The shoulder of a hand-guided robot arm turns on a fixed pan servo and carries the lift servo. Datum: the pan axis at deck level. Sizes in mm.

- Pan horns: faces 25 and 62 up, 19.2 across, four M3 threads on a 14 circle.
- Lift axis: level, across, 30.4 ahead, 117 up. Its servo stands tail down, 24.7 by 32, output to the left. M2 holes 10.25 fore and aft, 29 below the axis on the left and 32.75 on the right.
- A sleeve, bore 27.8 by 40.2, closes round the servo's seat from 73.5 to 101 up.
- Turns 110° each way, inside a guard of 114 bore and over a foot 15 high. It passes the pan servo's holder, 31 wide 13 ahead of the axis and 44 wide 36 behind, with a cable clip 11.2 wide and 3.8 proud on its left flank, centred 26 behind; the top of that servo's column, 60 to 72 up, which is 4 wide 14.2 behind, 15 wide 17.5 behind and 26 wide 24 behind; and wires hanging 15 behind, up to 9.8 aside.
- A pull on the grip puts 6 N m on the lift axis and 4.4 N m on the pan horns.
- 100 a year.

Both pan horns carry the arm, so the shoulder is a fork with a post in front. The 4.4 N m becomes 4.4/0.037 = 119 N in each fork arm.

The lower arm narrows to 14 mm. At 110° it would otherwise hit the pan servo's wires. The pull comes in at the horn, about 6.5 mm above the arm's middle, so it also bends the 14 by 9.3 mm section: 119/130 + 119 × 6.5/202 = about 5 MPa. The post is V-shaped toward the axis, so that it passes the holder's flank at the ends of the turn.

On top, two cheeks about 4 mm thick and 27.6 mm long take the lift servo's tail, and the sleeve closes them. With 6 N m they see about 7 MPa at the screw holes, along the layers.

It is printed in PLA, lying on its front face, so that both fork arms rise upright. The cheeks start 1.8 mm behind that face and need support under them. The 119 N then pulls across the layers, which 5 MPa allows: printed PLA holds some 20 MPa that way. The horn screws are sunk, with 3 mm under their heads.

The model, in CadQuery:

```python
"""Leader shoulder."""

import math
import cadquery as cq

SNUG = 0.05                     # a side, round a servo; the printer is set to it with a gauge
LEAD_IN = 0.6
M2_CLEAR = 2.4
M3_CLEAR = 3.2
M3_HEAD = 6
M3_FLOOR = 3
SERVO_W = 24.7
SERVO_TAIL = 35.1
SERVO_FACE = 16
RIDGE_TOP = 17.5
RIDGE_W = 9
SCREW_Y = 10.25
SCREW_FAR = {1: -29, -1: -32.75}
HORN_D = 19.2
HORN_FACE = 18.5
HORN_CIRCLE = 14
HORN_HOLES = [(HORN_CIRCLE / 2 * math.cos(a), HORN_CIRCLE / 2 * math.sin(a)) for a in map(math.radians, (45, 135, 225, 315))]
CRADLE_R, CRADLE_ARC, CRADLE = HORN_D / 2 + 0.1, 100, [(0, 0), (0, 1.5), (0.9, 1.5), (2.2, 0)]
POCKET_W, POCKET_H, POCKET_END = SERVO_W / 2 + SNUG, SERVO_FACE + SNUG, SERVO_TAIL + 2 * SNUG
GROOVE_W, GROOVE_H = RIDGE_W / 2 + 0.2, RIDGE_TOP + 0.2
PAN_HORN = 62
LIFT_AT = (30.4, 0, 117)
PAN_AT = (0, 0, PAN_HORN - HORN_FACE)
LIFT_SERVO = cq.Plane(origin=LIFT_AT, xDir=(0, 0, 1), normal=(0, -1, 0))
FORK_R, FORK_UNDER, FORK_OVER = 12, 15.7, 73.5
POST_FRONT, POST_W, POST_CHAMFER = 46, 23, 9
SHOULDER_FORK = [(0, FORK_R), (14, FORK_R), (36, POST_W), (POST_FRONT, POST_W)]
SHOULDER_POST = [(25, 5), (40, POST_W), (POST_FRONT, POST_W)]
SHOULDER_GUSSET = 6
FORK_WAIST = [(5.8, 12.4), (11.2, 7), (17.5, 7), (26, 18.5)]      # the lower fork passes the pan servo's plugs and wires here
SPIGOT_W, SPIGOT_H, SPIGOT_END = 13.8, 20, -19      # the cheeks are wider than the servo, for an edge round its screws
SLEEVE_X = (-43.5, -16)


def both(half):
    """An outline from its half on the side of +v."""
    return [*half, *((u, -v) for u, v in reversed(half) if v)]


def level(z, origin=(0, 0, 0)):
    """A level workplane at height z over the origin."""
    return cq.Workplane("XY", origin=origin).workplane(offset=z)


def horn_screw_holes(body, reach):
    """Four M3 on the horn's 14 mm circle, and a key hole over the output shaft."""
    seat = HORN_FACE + M3_FLOOR
    r = M3_HEAD / 2
    c = r * math.sqrt(0.5)
    for side in (1, -1):
        body = body.cut(
            level(side * HORN_FACE, PAN_AT).pushPoints(HORN_HOLES).circle(M3_CLEAR / 2).extrude(side * M3_FLOOR)
        )
        # a hole that lies level on the printer has a teardrop toward its roof
        for x, y in HORN_HOLES:
            body = body.cut(
                cq.Workplane("XY", origin=(x, y, PAN_AT[2] + side * seat))
                .moveTo(-c, c)
                .lineTo(-2 * c, 0)
                .lineTo(-c, -c)
                .threePointArc((r, 0), (-c, c))
                .close()
                .extrude(side * (reach - seat))
            )
    return body.cut(level(HORN_FACE, PAN_AT).circle(M3_CLEAR / 2).extrude(reach - HORN_FACE))


def fork_seats(body, r):
    """Chamfers the inner edges of a fork's round ends, and puts a cradle behind each horn."""
    for side in (1, -1):
        wedge = [(r - LEAD_IN - 0.1, HORN_FACE - 0.1), (r + 0.1, HORN_FACE - 0.1), (r + 0.1, HORN_FACE + LEAD_IN + 0.1)]
        body = body.cut(
            cq.Workplane("XZ", origin=PAN_AT)
            .polyline([(a, side * b) for a, b in wedge])
            .close()
            .revolve(180, (0, 0, 0), (0, 1, 0))
            .rotate((0, 0, 0), (0, 0, 1), 90)
        )
        body = body.union(
            cq.Workplane("XZ", origin=PAN_AT)
            .polyline([(CRADLE_R + out, side * (HORN_FACE - high)) for out, high in CRADLE])
            .close()
            .revolve(CRADLE_ARC, (0, 0, 0), (0, 1, 0))
            .rotate((0, 0, 0), (0, 0, 1), -CRADLE_ARC / 2)
        )
    return body


def spigot_outline():
    quarter = [(SERVO_W / 2, POCKET_H), (SPIGOT_W, POCKET_H), (SPIGOT_W, SPIGOT_H)]
    half = [*quarter, *((-u, v) for u, v in reversed(quarter))]
    return both(half)


def servo_spigot(body):
    """The two cheeks that take a servo's tail inside a sleeve."""
    body = body.union(
        level(SLEEVE_X[0], LIFT_AT).polyline(spigot_outline()).close().extrude(SPIGOT_END - SLEEVE_X[0])
    )
    # Room for a servo that slides in tail first, with grooves for its ridges.
    for w, h in ((POCKET_W, POCKET_H), (GROOVE_W, GROOVE_H)):
        body = body.cut(level(-POCKET_END, LIFT_AT).rect(2 * w, 2 * h).extrude(SPIGOT_END + POCKET_END))
    for side in (1, -1):
        body = body.cut(
            cq.Workplane(LIFT_SERVO)
            .workplane(offset=side * SERVO_FACE)
            .pushPoints([(SCREW_FAR[side], SCREW_Y), (SCREW_FAR[side], -SCREW_Y)])
            .circle(M2_CLEAR / 2)
            .extrude(side * (SPIGOT_H - SERVO_FACE))
        )
    # The lead-in chamfer of the pocket's mouth.
    w, h, e = SPIGOT_W + 1, POCKET_H, LEAD_IN + 0.1
    return body.cut(
        level(SPIGOT_END + 0.1, LIFT_AT)
        .rect(2 * (w + e), 2 * (h + e))
        .workplane(offset=-(LEAD_IN + 0.2))
        .rect(2 * (w - 0.1), 2 * (h - 0.1))
        .loft(ruled=True)
    )


def make_shoulder():
    under = PAN_HORN - 2 * HORN_FACE
    shoulder = level(under).polyline(both(SHOULDER_POST)).close().extrude(PAN_HORN - under)
    for low, high in ((FORK_UNDER, under), (PAN_HORN, FORK_OVER)):
        shoulder = shoulder.union(
            level(low)
            .polyline(both(SHOULDER_FORK))
            .threePointArc((-FORK_R, 0), (0, FORK_R))
            .close()
            .extrude(high - low)
        )
    for s in (1, -1):
        shoulder = shoulder.cut(
            level(FORK_UNDER).polyline([(x, s * y) for x, y in FORK_WAIST]).close().extrude(under - FORK_UNDER)
        )
    x, w = SHOULDER_POST[0]
    shoulder = shoulder.union(
        cq.Workplane("XZ")
        .polyline([(x, under), (x - SHOULDER_GUSSET, under), (x, under + SHOULDER_GUSSET)])
        .close()
        .extrude(w, both=True)
    )
    shoulder = shoulder.faces(">X").edges("<Z").chamfer(POST_CHAMFER)
    shoulder = shoulder.faces(">X").edges("|Z").chamfer(2)
    shoulder = fork_seats(shoulder, FORK_R)
    shoulder = servo_spigot(shoulder)
    return horn_screw_holes(shoulder, reach=FORK_OVER - PAN_AT[2])


piece = make_shoulder()

result = piece.mirror("XZ")
```
